The cover closes the greased left gear case of a toy robot's drive and holds the outer ends of three 2 mm gear pins, with 100,000 needed a year. Taking the wheel axle as origin (Y backward, Z up) and the case's rim as height 0, the pins stand at (-24.5, 15.9), (-22.5, 4.6) and (-11.1, 3.0) and end 1.0 mm above the rim, while their gears end 5.8, 3.2 and 0.6 mm below it; the case's outline runs 10.7 mm outside the axle, the first two pins and the motor shaft at (-14.2, 19.7), and its screw ears for 2.3 mm screws lie at (-3.1, 27.4) and (-27.6, -7.9). On the axle an output gear, whose teeth end 0.6 mm below the rim, sends a 12.2 mm drum out through the cover to a wheel that turns 2.9 mm above the rim, and when the drive's clutch slips the third pin carries up to 15 N, shared with the case.

The gears rub on this cover, so it is moulded in acetal, which runs against acetal gears with little wear in a greased case. The plate is 1.5 mm thick and follows the case's outline and ears.

Three bosses, 4.4 mm across, reach down to 0.2 mm above each gear, so they hold the pins and also limit the gears' end play. The third pin has the shortest seat, 1.4 mm, of which the lead-in takes 0.3. If it took all 15 N there, the pressure would be about 15 / (2 x 1.1) = 7 MPa, which acetal carries easily.

The pins end inside the plate's thickness, so small caps rise 0.7 mm above it to close the bores. They stay 0.7 mm short of the wheel. The drum passes a 12.8 mm hole with 0.3 mm of clearance all round, and the 15 mm collar round that hole keeps the output gear in place.

The part in CadQuery (millimetres):

```python
"""Gear cover left. X runs backward, Y up and Z outward to the wheel; the axle stands at (9.8, 18) and the case's rim at Z = 42.5."""

import math
import cadquery as cq

FINE_DRAFT = 0.6
CLEAR_D = 2.6
MODULE = 0.5
MOTOR_TEETH = 10
PINION_TEETH = 12
WHEEL_TEETH = 34
GEAR_BEARINGS = (165, 172, 100, 20)  # from the axle, shaft by shaft, to the motor
GEAR_FACE, PINION_FACE, GEAR_STEP, GEAR_BOTTOM = 2, 3, 2.6, 31.7
PIN_D, PIN_LENGTH = 2, 14
AXLE_Y = 9.8
TYRE_D = 36
CASE_R = 10.7
CASE_FLOOR = 1.5
CASE_RIM = 42.5
CASE_EAR = 13.5
MOTOR_FACE = 29.5
DRUM_D = 12


def slope(degrees):
    return math.tan(math.radians(degrees))


def polar(radius, degrees, centre=(0, 0)):
    return centre[0] + radius * math.cos(math.radians(degrees)), centre[1] + radius * math.sin(math.radians(degrees))


def peg(at, d, z0, z1, draft=FINE_DRAFT):
    """A round boss or core pin from its root z0 to its tip z1, where it is d across."""
    height = abs(z1 - z0)
    cone = cq.Solid.makeCone(
        d / 2 + height * slope(draft), d / 2, height, cq.Vector(*at, z0), cq.Vector(0, 0, z1 - z0)
    )
    return cq.Workplane(obj=cone)


def bore(at, mouth, bottom, d, taper=0.02):
    """A cored hole with a lead-in, d across at its mouth; its radius falls by taper."""
    lead = math.copysign(0.3, bottom - mouth)
    return (
        cq.Workplane("XZ", origin=(*at, 0))
        .polyline([(0, mouth), (d / 2 + 0.3, mouth), (d / 2, mouth + lead), (d / 2 - taper, bottom), (0, bottom)])
        .close()
        .revolve(360, (0, 0, 0), (0, 1, 0))
    )


AXLE_AT = (AXLE_Y, TYRE_D / 2)
PINIONS = [MOTOR_TEETH, PINION_TEETH, PINION_TEETH, PINION_TEETH]
SHAFTS = [AXLE_AT]  # motor, three clusters, axle
for bearing, count in zip(GEAR_BEARINGS, reversed(PINIONS)):
    SHAFTS = [polar(MODULE * (count + WHEEL_TEETH) / 2, bearing, SHAFTS[0]), *SHAFTS]
GEAR_LEVELS = [GEAR_BOTTOM + k * GEAR_STEP for k in range(4)]
CASE_EARS = [(SHAFTS[0], 35), (SHAFTS[2], 248)]  # shaft and bearing of each ear
CASE_OUTLINE = [SHAFTS[k] for k in (0, 1, 2, 4)]


def case_ear(shaft, angle, z0, z1):
    root = CASE_R - 1
    return (
        cq.Workplane("XY", origin=(*shaft, z0))
        .transformed(rotate=(0, 0, angle))
        .moveTo((root + CASE_EAR) / 2, 0)
        .rect(CASE_EAR - root, 5.5)
        .extrude(z1 - z0)
        .moveTo(CASE_EAR, 0)
        .circle(5.6 / 2)
        .extrude(z1 - z0)
    )


def make_gear_cover_left():
    top = CASE_RIM + CASE_FLOOR
    ends = [level + GEAR_FACE + PINION_FACE + 0.2 for level in GEAR_LEVELS[:3]]

    part = (
        cq.Workplane("XY", origin=(0, 0, CASE_RIM))
        .polyline(CASE_OUTLINE)
        .close()
        .offset2D(CASE_R, "intersection")
        .extrude(CASE_FLOOR)
        .edges("|Z")
        .fillet(CASE_R + 0.01)
    )
    for shaft, angle in CASE_EARS:
        part = part.union(case_ear(shaft, angle, CASE_RIM, top))

    for at, end in zip(SHAFTS[1:4], ends):
        part = part.union(peg(at, 4.4, CASE_RIM + 0.5, end))
    part = part.union(peg(AXLE_AT, DRUM_D + 3, CASE_RIM + 0.5, ends[-1]))
    part = part.union(
        cq.Workplane("XY", origin=(0, 0, CASE_RIM + 0.5))
        .pushPoints(SHAFTS[1:4])
        .circle(4.4 / 2)
        .extrude(CASE_FLOOR + 0.2)
    )

    for at, end in zip(SHAFTS[1:4], ends):
        part = part.cut(bore(at, end, MOTOR_FACE + PIN_LENGTH + 0.2, PIN_D + 0.1))
    part = part.cut(bore(AXLE_AT, ends[-1], top + 1, DRUM_D + 0.8))
    return part.cut(
        cq.Workplane("XY", origin=(0, 0, CASE_RIM - 1))
        .pushPoints([polar(CASE_EAR, angle, shaft) for shaft, angle in CASE_EARS])
        .circle(CLEAR_D / 2)
        .extrude(CASE_FLOOR + 2)
    )


result = make_gear_cover_left()
```
